A plastic cable hood stands on a flat metal seat that is split across by a joint between two castings. Something must seal hood to seat against dust. x runs rearward from the hood's mouth, y across.

The hood's foot is 32.6 wide and 29 long; from x = 22.3 its sides slant in to 18 wide at the back. Four collars, 4.4 across, at x = 4.8 and 20, y = ±12.7, hold the foot 0.8 mm above the seat. Wires rise through an opening 18 wide that ends at x = 25.9. A cable clamp 16.6 wide stands in the same lane, and a rubber grommet, 18.3 wide from x = 1.2 to 3.2 and rounded by 1 mm at its lower corners, closes the mouth. Clamp, grommet and cables are in place before this piece goes in.

Surface to 75 °C, traces of oil. Needed: 30,000 a year.

The gap is fixed at 0.8 mm by the collars, so a 1 mm sheet is squeezed by a fifth, enough to bridge the joint between the castings. NBR stands the oil and the heat. A flat outline with four holes is one stroke of a steel-rule die.

The shape is a horseshoe, open at the mouth. With cables and clamp already in place a closed ring couldn't go on, but this slides in from behind, past the 16.6 mm clamp with 0.7 mm to spare on each side. The grommet overlaps each leg by 0.15 mm, but that doesn't seal the open end. Under each of its rounded lower corners stays a gap 0.85 mm wide at the seat and 0.47 high, and with the play in the holes a leg can lie 0.3 mm outward, clear of the grommet. A dab of neutral silicone must fill both corners, between leg and grommet, before the hood goes on.

The legs are 7.6 mm wide and the strip across the back 3.4. The outside stands 0.3 mm beyond the hood at sides and back, so a slightly shifted gasket still lies under the whole foot. The holes are 5 mm. Holes of 4.4 mm would have no play on the collars, and die-cut rubber varies by about 0.25 mm, so a collar coming down could trap the edge of a hole and stand off the seat. The wider holes leave 1.2 mm of rubber beside them, and the collars still locate the gasket within 0.3 mm.

The part in OpenSCAD (millimetres):

```openscad
// Hood gasket.

$fn = 96;

STACK_FROM = 10;
SHEET = 0.5;
STATOR_SHEETS = 129;  // in the motor's steel core; the hood's mouth stands at its rear end, STACK_TO
STACK = STATOR_SHEETS * SHEET;
STACK_TO = STACK_FROM + STACK;
// the wires' opening: its width, and its end on the motor's scale, as STACK_TO
LEAD_W = 18;
COVER_LEAD_TO = 100.4;
LEAD_R = 1;
GASKET_T = 1;
GASKET_OUT = 0.3;
STOP_D = 4.4;  // the hood's collars
GASKET_HOLE = STOP_D + 0.6;  // so that no collar traps the rubber's edge
HOOD_L = 29;
HOOD_W = 32.6;
HOOD_CORNER_FROM = 22.3;
HOOD_BACK_W = 18;
HOOD_SCREW_X = [4.8, 20];
HOOD_SCREW_Y = 12.7;
HOOD_SCREWS = [for (x = HOOD_SCREW_X, side = [-1, 1]) [x, side * HOOD_SCREW_Y]];


module hood_plan(grown) {
    half = HOOD_W / 2;
    back = HOOD_BACK_W / 2;
    offset(delta = grown)
        polygon([
            [0, -half], [HOOD_CORNER_FROM, -half], [HOOD_L, -back],
            [HOOD_L, back], [HOOD_CORNER_FROM, half], [0, half]
        ]);
}


// A horseshoe round the wires' opening, open at the hood's mouth.
module gasket_outline() {
    difference() {
        hood_plan(GASKET_OUT);
        translate([-HOOD_L, -HOOD_W])
            square([HOOD_L, 2 * HOOD_W]);
        offset(r = LEAD_R) offset(delta = -LEAD_R)
            square([2 * (COVER_LEAD_TO - STACK_TO), LEAD_W], center = true);
    }
}


linear_extrude(GASKET_T)
    difference() {
        gasket_outline();
        for (p = HOOD_SCREWS)
            translate(p) circle(d = GASKET_HOLE);
    }
```
